- This plate closes the lower port quarter, from bottom to port side, of a submersible's conical bow ballast tank. One a year.
- Stations run aft along the hull's axis. The cone opens at 22° a side and ends at station 845 with an outside radius of 525 mm, on the pressure hull's dished head.
- Forward it meets a nose tube of 257 mm radius, whose axis droops 8° and crosses the hull's axis at station 233.
- Two clear panes, 466 x 320 mm with round ends as seen square to the hull's axis, lie over its edges: one centred on the port side at station 460, one on the bottom at station 510. Each has 16 M5 screws, evenly spaced 12 mm inside its outline.
- A lamp inside, its head 52 mm across, shines out at station 265, midway between bottom and side.
- The tank floods and empties at its lowest part. Seawater; only slight pressure differences.

A full cone in one plate would be a blank about 2.6 m across. A quarter is about 0.8 m wide and can be formed along straight lines on a brake. I put the seams on the panes' centrelines, so each window opening takes about 450 mm out of a seam that would need welding.

The tank sees little pressure, so 4.76 mm mild steel is enough, and it takes M5 threads for the panes. The half openings leave a lap of at least 24 mm under each pane, with the 16 tapped holes on this plate along its middle.

The lamp gets a slot of 118 x 66 mm, because the lamp lies along the sloping plate and its light leaves at a shallow angle. A 1 mm slit runs from it to the forward edge and is welded up after forming. The slot's top is 350 mm above the tank's lowest part: left open, it lets blown air escape, and nearly 50 litres of water, over a fifth of the tank, stay in. So I ask the lamps' designer for a clear acrylic cover, 138 x 86 x 5 mm, formed to the plate and bedded in neutral-cure silicone on its inside, where the air presses it on. The plate is plain for the cover's lap of 10 mm all round, and the slit's weld is ground flush on the inside, so that the cover beds evenly. The lamp's head stands 21 mm off the plate and clears it. The lower starboard plate has a matching slot at the same height, which needs such a cover too, or the air escapes there instead; I ask for two alike, and the tank can't be blown empty until both are on. Two 50 mm holes near the bottom, at station 795, let water in and out. All outlines are laser-cut in the flat, and the screw holes are drilled and tapped after forming.

The model, in build123d:

```python
"""Lower port gore."""

import math
from build123d import *

T5 = 4.76
T10 = 9.53
HULL_R = 533.4
FORE_X, AFT_X = 915, 2990  # where the heads begin to curve
KNUCKLE_R = 181
BOW_ANGLE, CONE_LAP = 22, 0.1
GORE, GORE_GAP = 90, 0.01  # four plates, with seams through the windows
LAMP_SLIT = 1
NOSE_R = 257
NOSE_DROOP = 8
PANE_L = 466
PANE_W = 320
PANE_LAP = 24
PANE_SCREWS = 16
PANE_X = 460
CHIN_PANE_X = 510
PANE_CLOCKS = (0, 90, 270)
PANE_SCREW = 5
LAMP_HOLE_X = 265
LAMP_HOLE_L = 118  # a clear cover, a piece of its own, laps the slot by 10 on the plate's inside
LAMP_HOLE_W = 66
LAMP_CLOCK = 135
FLOOD_D, BOW_FLOOD_X, BOW_FLOOD_CLOCKS = 50, 795, (165, 175, 185, 195)
STERN_ANGLE = 25
STERN_T = 2.66  # light, so that the boat floats level
PIPE_BORE = 8.5
BOW_PIPE_XS, STERN_PIPE_XS = (1560, 775), (2385, 3120)  # at the nipple, and on the cone
BOW_PIPE_CLOCK = 11
STERN_PIPE_CLOCKS = (5.5, 16)
Y = Vector(0, 1, 0)
LOW = (Align.CENTER, Align.CENTER, Align.MIN)


def sin(a):
    return math.sin(math.radians(a))


def cos(a):
    return math.cos(math.radians(a))


def tan(a):
    return math.tan(math.radians(a))


def polar(r, angle, about=(0, 0)):
    return (about[0] + r * cos(angle), about[1] + r * sin(angle))


def grid(dx, dy):
    return [(i * dx / 2, j * dy / 2) for i in (-1, 1) for j in (-1, 1)]


def frame(origin, z, x):
    return Location(Plane(origin, x_dir=x, z_dir=z))


FLIP = Rot(180, 0, 0)


def lap(angle, t):
    """Where a cone's outside ends on a head's knuckle: distance from the parallel body, and radius."""
    r = KNUCKLE_R + CONE_LAP + t
    return r * sin(angle), HULL_R - KNUCKLE_R + r * cos(angle)


BOW_END = FORE_X - lap(BOW_ANGLE, T5)[0]
BOW_APEX = BOW_END - lap(BOW_ANGLE, T5)[1] / tan(BOW_ANGLE)
STERN_START = AFT_X + lap(STERN_ANGLE, STERN_T)[0]
STERN_APEX = STERN_START + lap(STERN_ANGLE, STERN_T)[1] / tan(STERN_ANGLE)


def bow_r(x, off=0):
    return (x - BOW_APEX) * tan(BOW_ANGLE) + off / cos(BOW_ANGLE)


def stern_r(x, off=0):
    return (STERN_APEX - x) * tan(STERN_ANGLE) + off / cos(STERN_ANGLE)


def on_bow(x, clock):
    return Rot(-clock, 0, 0) * Pos(x, 0, bow_r(x)) * Rot(0, -BOW_ANGLE, 0)


def on_stern(x, clock):
    return Rot(-clock, 0, 0) * Pos(x, 0, stern_r(x)) * Rot(0, STERN_ANGLE, 0)


NOSE_ROOT = BOW_APEX + NOSE_R / sin(BOW_ANGLE)
MITRE_SLOPE = 1 / cos(BOW_ANGLE) + cos(NOSE_DROOP)
MITRE = frame((NOSE_ROOT - NOSE_R * tan(BOW_ANGLE) / MITRE_SLOPE, 0, 0), (MITRE_SLOPE, 0, sin(NOSE_DROOP)), Y)
PIPE_FEET = [on_bow(BOW_PIPE_XS[1], BOW_PIPE_CLOCK)] + [on_stern(STERN_PIPE_XS[1], clock) for clock in STERN_PIPE_CLOCKS]


def drum(d, z0, z1, mode=Mode.ADD):
    with Locations((0, 0, z0)):
        Cylinder(d / 2, z1 - z0, align=LOW, mode=mode)


def bore(d, z0, z1):
    drum(d, z0, z1, Mode.SUBTRACT)


def pierce(places, d, z0, z1):
    with Locations(*places):
        bore(d, z0, z1)


def beyond(place):
    return place * Box(2000, 2000, 1000, align=LOW, mode=Mode.PRIVATE)


def bow_skin(off, seam, turn=360):
    ends = [Vector(x, 0, bow_r(x, off)).rotate(Axis.X, -seam) for x in (NOSE_ROOT / 2, BOW_END)]
    return Face.revolve(Edge.make_line(*ends), turn, Axis.X)


def plated(skin, t, axis):
    """A plate on that face, t outward from the axis; its edges stand square to it, as cut in the flat."""
    skin = max(skin.faces(), key=lambda f: f.area)
    at = skin.vertices()[0].center()
    out = at - axis.position - axis.direction * (at - axis.position).dot(axis.direction)
    return Solid.thicken(skin, t if skin.normal_at(at).dot(out) > 0 else -t)


def oval(x, inset):
    """A window's outline as seen from above the cone, as a prism."""
    with BuildPart() as prism:
        with BuildSketch(Pos(x, 0, 0)):
            SlotOverall(PANE_L - 2 * inset, PANE_W - 2 * inset)
        extrude(amount=2 * HULL_R)
    return prism.part


def pane_screws(x):
    """Evenly spaced along the middle of the lap."""
    straight, r = (PANE_L - PANE_W) / 2, (PANE_W - PANE_LAP) / 2
    arc = math.pi * r / 2
    runs = [(k + 0.5) * 4 * (arc + straight) / PANE_SCREWS for k in range(PANE_SCREWS // 4)]
    quarter = [polar(r, 90 * run / arc, (straight, 0)) if run < arc else (straight + arc - run, r) for run in runs]
    return [on_bow(x + i * u, math.degrees(math.asin(j * v / bow_r(x + i * u)))) for i, j in grid(2, 2) for u, v in quarter]


PANES = [(Rot(-clock, 0, 0), PANE_X) for clock in PANE_CLOCKS] + [(Rot(180, 0, 0), CHIN_PANE_X)]
PANE_HOLES = [turn * p for turn, x in PANES for p in pane_screws(x)]
BOW_FLOODS = [on_bow(BOW_FLOOD_X, clock) for clock in BOW_FLOOD_CLOCKS]
UPPER_STARBOARD, LOWER_STARBOARD, LOWER_PORT, UPPER_PORT = (k * GORE for k in (1, 2, 3, 4))  # the clock at which each plate ends


def on_gore(places, end):
    return [p for p in places if end - GORE < math.degrees(math.atan2(p.position.Y, p.position.Z)) % 360 < end]


def slit(x, clock, width):
    """A cut along the cone, forward from that station."""
    return on_bow(x, clock) * Box(PANE_L, width, 4 * T10, align=(Align.MAX, Align.CENTER, Align.CENTER), mode=Mode.PRIVATE)


def gore_skin(end):
    openings = [turn * oval(x, PANE_LAP) for turn, x in PANES] + [slit(LAMP_HOLE_X, side * LAMP_CLOCK, LAMP_SLIT) for side in (-1, 1)]
    with BuildSketch(*(on_bow(LAMP_HOLE_X, side * LAMP_CLOCK) for side in (-1, 1))) as lamps:
        SlotOverall(LAMP_HOLE_L, LAMP_HOLE_W)
    return bow_skin(0, end - GORE_GAP, GORE - 2 * GORE_GAP) - beyond(MITRE * FLIP) - openings - extrude(lamps.sketch, amount=20, both=True)


end = LOWER_PORT

skin = gore_skin(end)
with BuildPart() as plate:
    add(plated(skin, -T5, Axis.X))
    for places, d in ((PANE_HOLES, PANE_SCREW), (BOW_FLOODS, FLOOD_D), (PIPE_FEET[:1], PIPE_BORE)):  # the first are tapped
        if on_gore(places, end):
            pierce(on_gore(places, end), d, -T10, T10)

result = plate.part
```
